This part lines the two sides and the back of a refrigerated room 545 wide, 696 deep and 1550 high inside. Staff wipe it with 70% ethanol and rinse it.

Heights are from the room's floor, depths from the front edge. The floor is a tray whose rim stands 24 up, outside your part; the ceiling has a rim that comes down 15, also outside, and is square at its rear corners. Both get welded to it. The front edges stand in a sealant channel 6 wide and 8 deep.

Shelf uprights fix to each side with M4 screws at depth 74, heights 82, 682, 784 and 1384, and at depth 611, each 7 lower. Together they carry 2,360 N. An air baffle fixes to the back at ±231 from the middle, heights 1076 and 1530. A probe sleeve needs a 17.6 hole in the back, 200 left of the middle, 1014 up. Foam is poured behind. We make 2,000 a year.

Ethanol, water and daily wiping point to stainless 304. The blank is about 1929 x 1539, laser cut in 0.6 sheet and bent twice. One sheet would leave no vertical seam in the room, but 0.6 stainless is commonly sold no wider than 1500, which is 39 short. So the blank is cut as two pieces of about 965 x 1539, butt welded, planished flush and pickled before it is bent. The seam then stands at the middle of the back, clear of every hole. Being flush, it has no shape of its own, so the program draws the wall as one piece. The two rear corners get an inside radius of 10, which a cloth can reach into.

The sheet starts 10 above the floor, so the floor's rim overlaps it by 14. It stops 0.6 under the ceiling, whose rim overlaps it by nearly 15. Both laps suit a roller seam weld, except at the ceiling's two rear corners: its rim is square there and stands up to 4.4 off the wall's curve. Left open, these gaps would let foam into the room, so both are filled with sealant from outside, about 0.4 cm3 each, after the laps are welded and before the foam is poured. The front edges stay plain, to stand in their channel.

The 2,360 N spreads over 16 upright screws: 148 N each on average, in shear. Sheet of 0.6 can't be tapped, so the 20 screw holes are 5.6, for M4 rivet bushes. These are blind, which keeps the foam out of their threads, and the foam then backs the sheet.

CAD program (CadQuery, mm):

```python
"""Liner wall. z = 0 is the room's floor; y = 0 lies 338.5 behind the front edges, and y grows toward the back."""

import cadquery as cq

W = 697
D = 867
X, FRONT, BACK = W / 2, -D / 2, D / 2
FACE = FRONT + 83  # the cabinet's front, on which the gasket seals
Z_BASE, Z_DECK = 150, 1852
T_LINER = 0.6
WALL = 76
COVE = 10
LINER_X, LINER_FRONT, LINER_BACK, Z_FLOOR, Z_CEILING = X - WALL, FACE + 12, BACK - WALL, Z_BASE + WALL, Z_DECK - WALL
PORT_HOLE = 17.6
NUT_HOLE = 5.6
UPRIGHT_W = 25
UPRIGHT_FOOT = 16
UPRIGHT_YS = (-285, 252)
UPRIGHT_ZS = (608, 1310)
UPRIGHT_SCREWS = 600
HOOK_W = 10
HOOK_SEAT = 3
BAFFLE_W, Z_BAFFLE = 486, 1282
SENSOR_PORT = (-200, 1240)

UPRIGHT_SCREW_SEATS = [
    (y + (UPRIGHT_W + UPRIGHT_FOOT) / 2, z - lower + s * UPRIGHT_SCREWS / 2)
    for y, lower in zip(UPRIGHT_YS, (0, HOOK_W - HOOK_SEAT))
    for z in UPRIGHT_ZS
    for s in (-1, 1)
]

low, high = COVE, Z_CEILING - Z_FLOOR - T_LINER


def block(x, back, r):
    """Block from the liner's front to back, with its two rear upright edges rounded."""
    return (
        cq.Workplane("XY", origin=(0, LINER_FRONT, low))
        .box(2 * x, back - LINER_FRONT, high - low, centered=(True, False, False))
        .edges("|Z and >Y")
        .fillet(r)
    )


# Two sheets, butt welded at x = 0 and planished flush before bending
wall = block(LINER_X + T_LINER, LINER_BACK + T_LINER, COVE + T_LINER).cut(block(LINER_X, LINER_BACK, COVE))

# The holes are placed by their heights in the cabinet
side = cq.Workplane("YZ", origin=(0, 0, -Z_FLOOR))
rear = cq.Workplane("XZ", origin=(0, 0, -Z_FLOOR))

upright_holes = side.pushPoints(UPRIGHT_SCREW_SEATS).circle(NUT_HOLE / 2).extrude(X, both=True)
baffle_holes = (
    rear.center(0, (Z_BAFFLE + Z_CEILING) / 2)
    .rarray(BAFFLE_W - 24, Z_CEILING - Z_BAFFLE - 40, 2, 2)
    .circle(NUT_HOLE / 2)
    .extrude(-BACK)
)
port_hole = rear.pushPoints([SENSOR_PORT]).circle(PORT_HOLE / 2).extrude(-BACK)

result = wall.cut(upright_holes).cut(baffle_holes).cut(port_hole)
```
